Two of these stand at the front corners of a chilled drawer cabinet, outside its 2 mm aluminium side walls. Heights are in mm from the lower end.

- Length 716, between two plates 724 apart, with a 4 mm acetal strip at each end. Each plate is held by an M6 screw on the axis, which passes through the strip.
- All screws lie 10 from the wall's outer face and 10 behind the face frame.
- Through the side wall, M4: drawer slides at 77, 331, 473 and 615; guards at 133, 387, 529 and 671.
- From the front, M4: face frame at 54, 194, 402, 544 and 686.
- Room: 22 outward from the wall and 20.5 back from the frame. A 5 mm foam strip covers the outer face up to 674.
- Load: 200 N downward at a slide's screw, with a loaded drawer open and leaned on.
- The wall is at 5 °C, the room at 25 °C and 60% humidity; the outside must not sweat.
- 200 a year.

Sweating decides the material. The room's dew point is about 17 °C. With an aluminium bar the foam's outer face would settle near 16 °C, as only the foam and the air film hold the heat back. Twenty millimetres of phenolic laminate add 0.02 / 0.3 = 0.07 m²K/W and bring it to about 18 °C, which stays dry.

That holds only under the foam. A strip that ends at 674 leaves the top 42 mm of the bar's outer face bare. With 0.12 m²K/W for the air film, bare laminate settles near 25 - 20 x 0.12 / (0.12 + 0.07) = 12 °C, so it sweats. The foam strip's designer is therefore asked to make the strip 42 mm longer, 716 in all, so that it reaches the bar's upper end. The model below holds only the bar, whose flat outer face takes the longer strip as it is.

The laminate is strong enough for the slides: 200 N on an M4 screw with 8 mm of thread is 200 / (4 x 8) = 6 MPa of bearing pressure.

The shape is a plain 20 mm square bar, sawn to 716 mm, drilled and tapped. The M4 holes go right through, so they need no depth control and the same bar serves both sides. Crossing holes stay at least 15 mm apart in height. The M6 threads in the ends are 15 mm deep, and stop short of the first cross hole.

The model, in CadQuery:

```python
"""Front upright. Of laminate, as it stands outside the cold wall."""

import cadquery as cq

WALL = 3  # formed covers
SKIRT_Z = 22
DRAWER_PITCH, LOW_PITCH, SILL_Z = 142, 254, 314
DRAWER_Z = [SILL_Z + LOW_PITCH + k * DRAWER_PITCH for k in (2, 1, 0)] + [SILL_Z]  # seams under drawers 1 to 4
PITCH = {3: 0.5, 4: 0.7, 5: 0.8, 6: 1, 8: 1.25}  # ISO coarse threads
PLATE_T = 6
POST_L = 75
POST_THREAD = 15
BOTTOM_Z = SKIRT_Z + WALL
BOTTOM_TOP = BOTTOM_Z + PLATE_T
BRIDGE_Z = BOTTOM_TOP + POST_L
BRIDGE_TOP = BRIDGE_Z + PLATE_T
DECK_Z = BRIDGE_TOP + POST_L
DECK_TOP = DECK_Z + PLATE_T
FLOOR_Z, FLOOR_T = DECK_TOP + POST_L, 4
FLOOR_TOP = FLOOR_Z + FLOOR_T
CELL_HALF = 183
CELL_FRONT = -252
CELL_TOP = 996
LINER_T = 2
CELL_OUT = CELL_HALF + LINER_T
BREAK_T = 4
WALL_Z, WALL_TOP = FLOOR_TOP + BREAK_T, CELL_TOP - BREAK_T
UPRIGHT, UPRIGHT_L = 20, WALL_TOP - WALL_Z
FRONT_UPRIGHT = (CELL_OUT + UPRIGHT / 2, CELL_FRONT + UPRIGHT / 2)
FACE_SCREW_Z = (330, 470, 678, 820, 962)
SLIDE_Z = 39
HOOD_SCREW = (FRONT_UPRIGHT[1], 95)


def tapped(d, depth):
    """What drill and tap take out of a blind hole, downward from z = 0."""
    core, drilled = round(d - PITCH[d], 1) / 2, depth + 4 * PITCH[d]
    return (
        cq.Workplane("XZ")
        .polyline([(0, 0), (d / 2, 0), (d / 2, -depth), (core, -depth), (core, -drilled), (0, -drilled - 0.6 * core)])
        .close()
        .revolve(360, (0, 0), (0, 1))
    )


SLIDE_LEVELS = [z + SLIDE_Z for z in DRAWER_Z]
HOOD_SCREWS = [(HOOD_SCREW[0], seam + HOOD_SCREW[1]) for seam in DRAWER_Z]


def upright(across, along):
    """A square bar, tapped M6 at both ends; across and along list the tapped holes (size, height) in x and in y.

    These heights are from the ground under the robot; the bar's lower end stands at WALL_Z = 276, and is z = 0 of the solid."""
    bar = cq.Workplane("XY").box(UPRIGHT, UPRIGHT, UPRIGHT_L, centered=(True, True, False))
    end = tapped(6, POST_THREAD)
    bar = bar.cut(end.translate((0, 0, UPRIGHT_L))).cut(end.rotate((0, 0, 0), (1, 0, 0), 180))
    for plane, holes in (("YZ", across), ("XZ", along)):
        for d, z in holes:
            bar = bar.cut(cq.Workplane(plane).center(0, z - WALL_Z).circle(d / 2).extrude(UPRIGHT, both=True))
    return bar


FRONT_UPRIGHT_HOLES = [(4, z) for z in SLIDE_LEVELS + [z for _, z in HOOD_SCREWS]], [(4, z) for z in FACE_SCREW_Z]

result = upright(*FRONT_UPRIGHT_HOLES)
```
